This roller carries a gearbox gear on its shaft, as one of 36 in two rows of 18. It rolls directly between a hardened journal of 28 mm diameter, ground to h5, and a concentric hardened bore of 34 mm, ground to G6. The rollers of one bearing must match within 2 microns in diameter, to share the load.

It sits in a steel pocket 13.1 mm long, whose side faces are 3.1 mm apart, and must turn there without binding. Measured from the pocket's middle, those faces touch it from about 3.3 to 5.3 mm towards each end.

Shocks of 20 kN on the bearing put about 5 × 20,000 / 36 = 2,800 N on the most loaded roller. Contact pressure must stay below 4,000 MPa. The gear may tip slightly, which loads the ends harder than the middle. Oil is splashed, at -30 to +140 °C. Yearly need: 7.2 million.

Journal and bore fix the diameter at 3 mm; their fits leave 0.009 to 0.034 mm of running clearance across the bearing. I make the length 12.8 mm, which leaves 0.3 mm of end play in the pocket.

With 0.3 mm rounded edges, 12.2 mm carries load: 2,800 / 12.2 = 230 N/mm. On the journal that gives √(230 × 113,000 / (π × 1.355)) = about 2,500 MPa, where 1.355 mm is the combined radius of roller and journal. Bearing steel 100Cr6, hardened right through, takes this.

A tipping gear would dig in at the ends, so the flank falls by 0.006 mm over the last 1.5 mm at each end.

For 7.2 million a year I avoid turning. Blanks are cropped from wire and squared up in a cold header, which suits a plain cylinder just over four diameters long. After hardening they are ground, with the end relief, and polished, then sorted by diameter into 2 micron groups.

The model, in FreeCAD:

```python
"""Roller."""

import FreeCAD as App
import Part
from FreeCAD import Vector

ROLLER_D = 3
ROLLER_L = 12.8
ROLLER_EDGE = 0.3
RELIEF = 0.006          # the flank falls by this much toward each end, against edge stress
RELIEF_L = 1.5

r, end = ROLLER_D / 2, ROLLER_L / 2
half = [(r, end - RELIEF_L), (r - RELIEF, end), (0, end)]

points = [Vector(x, 0, -z) for x, z in half[::-1]] + [Vector(x, 0, z) for x, z in half]
profile = Part.Face(Part.makePolygon(points + points[:1]))
roller = profile.revolve(Vector(0, 0, 0), Vector(0, 0, 1), 360)

rims = [e for e in roller.Edges
        if e.isClosed() and abs(abs(e.CenterOfMass.z) - end) < 1e-6]
result = roller.makeFillet(ROLLER_EDGE, rims)
Part.show(result)
```
